A teaching robot shows faces and arrows on a small LED matrix under a frosted disc. This part keeps each lamp's light in its own square. Datum: the board's top face, on the display's axis.

- 45 LEDs at 5 mm pitch: seven by seven without the four corners.
- A ring of 20 further LEDs at 27 mm radius must not light the matrix, nor be lit by it.
- The disc's underside is 7.5 mm above the board. The part must never push on it.
- Two 2.0 mm holes through the 1.6 mm board, 20.1 mm either side of the axis in line with the middle column of lamps, locate the part. Nothing may stick out beneath the board.
- Stay within 25 mm radius.
- Indoor use. No working load, but a hand pressed on the disc can bend it onto the part.
- 2,000 a year.

The job is to block light sideways and send it up, so I take white ABS, injection moulded, with all cells open at the top for one core.

The ribs are 1 mm thick at the top and 1.13 mm at the board, for draft, which leaves the inner cells about 4 mm square; the outer ones run on to the rim. Four short diagonal ribs tie the lattice's corners to a round rim.

One wall is not enough between matrix and ring, so a second collar stands outside the rim, out to 24.2 mm radius. The two are joined by a base 1.8 mm thick, with a groove between them that keeps both walls at 1.1 to 1.4 mm instead of one thick ring.

The height is 7.2 mm, 0.3 mm short of the disc. If a hand bends the disc further, the ribs pass the load down to the board. Two 1.8 mm pegs, 1.5 mm long with chamfered tips, drop into the board and end inside its thickness. Board and disc trap the part, so it needs no screw or glue.

The part in CadQuery (millimetres):

```python
"""Light grid."""

import math
import cadquery as cq

DECK_Z = 74
DISC_T = 1.5
COLLAR_R = 22.7
COLLAR_T = 1.3
GRID_R, GRID_RIB, LED_PITCH, PEG_D = 21.4, 1, 5, 1.8
PEG_Y = GRID_R - 1.3
MAIN_TOP = 65


def post(d, tip, root, draft):
    """A round boss or core pin, d across at its tip and growing toward its root."""
    wide = d + 2 * abs(root - tip) * math.tan(math.radians(draft))
    return turned([(0, tip), (d / 2, tip), (wide / 2, root), (0, root)])


def rib(length, width, tip, root, draft):
    """A wall, length by width at its tip and growing toward its root."""
    grow = 2 * abs(root - tip) * math.tan(math.radians(draft))
    return (
        cq.Workplane("XY", origin=(0, 0, root))
        .rect(length + grow, width + grow)
        .workplane(offset=tip - root)
        .rect(length, width)
        .loft(ruled=True)
    )


def turned(profile):
    """A profile of (radius, z) revolved about z."""
    return cq.Workplane("XZ").polyline(profile).close().revolve(360, (0, 0, 0), (0, 1, 0))


height, corner = DECK_Z - DISC_T - 0.3 - MAIN_TOP, 2.5 * LED_PITCH

grid = cq.Workplane("XY")
for angle in (0, 90):
    for y in (0.5, 1.5, -0.5, -1.5):
        wall = rib(2 * GRID_R, GRID_RIB, height, 0, 0.5).translate((0, y * LED_PITCH, 0))
        grid = grid.union(wall.rotate((0, 0, 0), (0, 0, 1), angle))
    for y in (corner, -corner):
        wall = rib(2 * corner + GRID_RIB, GRID_RIB, height, 0, 0.5).translate((0, y, 0))
        grid = grid.union(wall.rotate((0, 0, 0), (0, 0, 1), angle))
for angle in (45, 135, 225, 315):
    wall = rib(4, GRID_RIB, height, 0, 0.5).translate((corner * math.sqrt(2) + 2, 0, 0))
    grid = grid.union(wall.rotate((0, 0, 0), (0, 0, 1), angle))
grid = grid.intersect(cq.Workplane("XY").circle(GRID_R - 0.5).extrude(height))

# the grid's rim, and the collar that screens the ring from it
grid = grid.union(turned([
    (GRID_R - 1.3, 0),
    (COLLAR_R + COLLAR_T + 0.2, 0),
    (COLLAR_R + COLLAR_T, height),
    (COLLAR_R + 0.2, height),
    (COLLAR_R + 0.05, 1.8),
    (GRID_R + 0.15, 1.8),
    (GRID_R, height),
    (GRID_R - 1.1, height),
]))

# pegs into the main board
for y in (PEG_Y, -PEG_Y):
    grid = grid.union(post(PEG_D + 0.6, height, 0, 0.5).translate((0, y, 0)))
    peg = turned([(0, 0), (PEG_D / 2, 0), (PEG_D / 2, -1.2), (PEG_D / 2 - 0.3, -1.5), (0, -1.5)])
    grid = grid.union(peg.translate((0, y, 0)))

result = grid
```
